An operator squeezes this hand lever towards a handlebar to raise a spray head by cable. It swings 37 degrees in all: 18 towards the bar and 19 away from it, counted from where the wire's pin lies straight behind the pivot.

Datum is the pivot, a 5 mm shoulder screw that leaves 5.2 mm for the lever's thickness. The bar, 22 mm in diameter, runs left to right with its axis 28 mm in front of the pivot. The wire is held in a swivelling pin of 4.95 mm, 46 mm behind the pivot, and pulls to the right, 3 mm above the lever's top. A catch holds the lever against the wire: its nose meets the lever's right edge 24 mm behind the pivot, and that edge must lie 8 mm from the line through pivot and pin. The hand works to the left, about 110 mm from the pivot. Released, no part of the handle may be more than 110 mm from the bar's axis.

The wire pulls with 60 N; a rough hand may squeeze with 150 N. Outdoors, wet. 200 a year.

All the forces lie in the plate's plane but the wire's, which runs 5.5 mm above the plate's middle. A squeeze of 150 N can put 359 N in the wire, and that twists the short arm with 2 N m, or 18 MPa in shear. That is little, so a flat plate will do. I cut it by laser from 5 mm 5052-H32 aluminium, which needs no coating in the wet and leaves 0.2 mm of play under the shoulder screw. Both holes are reamed, 5.1 mm for the pivot and 5 mm for the pin.

With the wire at 46 mm and the hand at 110 mm, 60 N in the wire takes 25 N of squeeze.

The short arm is 16 mm wide, which puts its right edge 8 mm from the holes' line, where the catch expects it. The handle leaves the arm to the left and narrows to about 12 mm at 40 mm from the pivot. A squeeze of 150 N, 70 mm further out, gives 10.5 N m on 119 mm³, or 88 MPa. That is less than half of the alloy's yield.

The handle's tip turns slightly outwards, so the fingers don't slide off. All corners of the outline are rounded to 4 mm. A laser leaves the plate's edges square, though, and sharp enough to cut the hand that squeezes them. So after the cut they are deburred and rounded to 0.5 mm on both faces, all round the outline. That leaves the catch 4 mm of flat edge to meet.

The model, in OpenSCAD:

```openscad
// Lift lever.

$fn = 96;

LEVER_ARM = 46;
LEVER_T = 5;
EDGE_R = 0.5;  // a hand squeezes these edges
CORNER_R = 4;
eps = 0.01;

OUTLINE = [
    [-8, -8], [8, -8], [8, 20], [40, 26], [100, 23], [124, 30],
    [122, 39], [98, 33], [42, 38], [8, LEVER_ARM + 8], [-8, LEVER_ARM + 8]
];

function unit(v) = v / norm(v);

// The arc at corner q, between p and n, with the outline moved in by inset.
function corner(p, q, n, radius, inset) =
    let (
        u = unit(q - p),
        v = unit(n - q),
        turn = atan2(cross(u, v), u * v),
        centre = q + unit(v - u) * radius / cos(turn / 2),
        r = sign(turn) * radius - inset,
        start = atan2(u[1], u[0]) - 90,
        steps = ceil(abs(turn) * $fn / 360)
    )
    [for (i = [0 : steps])
        let (a = start + turn * i / steps)
        centre + r * [cos(a), sin(a)]];

// A counterclockwise polygon with round corners, as a list of points.
function rounded(corners, radius, inset = 0) =
    let (n = len(corners))
    [for (i = [0 : n - 1])
        each corner(corners[(i + n - 1) % n], corners[i],
                    corners[(i + 1) % n], radius, inset)];

// A plate with round corners and with round edges on both faces.
module rounded_plate(corners, radius, t, edge_r) {
    steps = ceil($fn / 8);
    // [inset, z] of each ring, from the bottom face to the top face
    levels = [
        for (i = [0 : steps])
            let (a = 90 * i / steps - 90)
            [edge_r * (1 - cos(a)), edge_r * (1 + sin(a))],
        for (i = [0 : steps])
            let (a = 90 * i / steps)
            [edge_r * (1 - cos(a)), t - edge_r + edge_r * sin(a)]
    ];
    n = len(rounded(corners, radius));
    last = len(levels) - 1;

    polyhedron(
        points = [
            for (l = levels)
                for (p = rounded(corners, radius, l[0]))
                    [p[0], p[1], l[1]]
        ],
        faces = [
            [for (i = [0 : n - 1]) i],
            [for (i = [n - 1 : -1 : 0]) last * n + i],
            for (k = [0 : last - 1])
                for (i = [0 : n - 1])
                    let (
                        j = (i + 1) % n,
                        low = k * n,
                        high = low + n
                    )
                    each [
                        [low + i, high + i, high + j],
                        [low + i, high + j, low + j]
                    ]
        ],
        convexity = 6
    );
}

module hole(point, d, depth) {
    translate([point[0], point[1], point[2] - eps])
        cylinder(d = d, h = depth + 2 * eps);
}

difference() {
    rounded_plate(OUTLINE, CORNER_R, LEVER_T, EDGE_R);  // the outline, on both faces
    hole([0, 0, 0], 5.1, LEVER_T);
    hole([0, LEVER_ARM, 0], 5, LEVER_T);
}
```
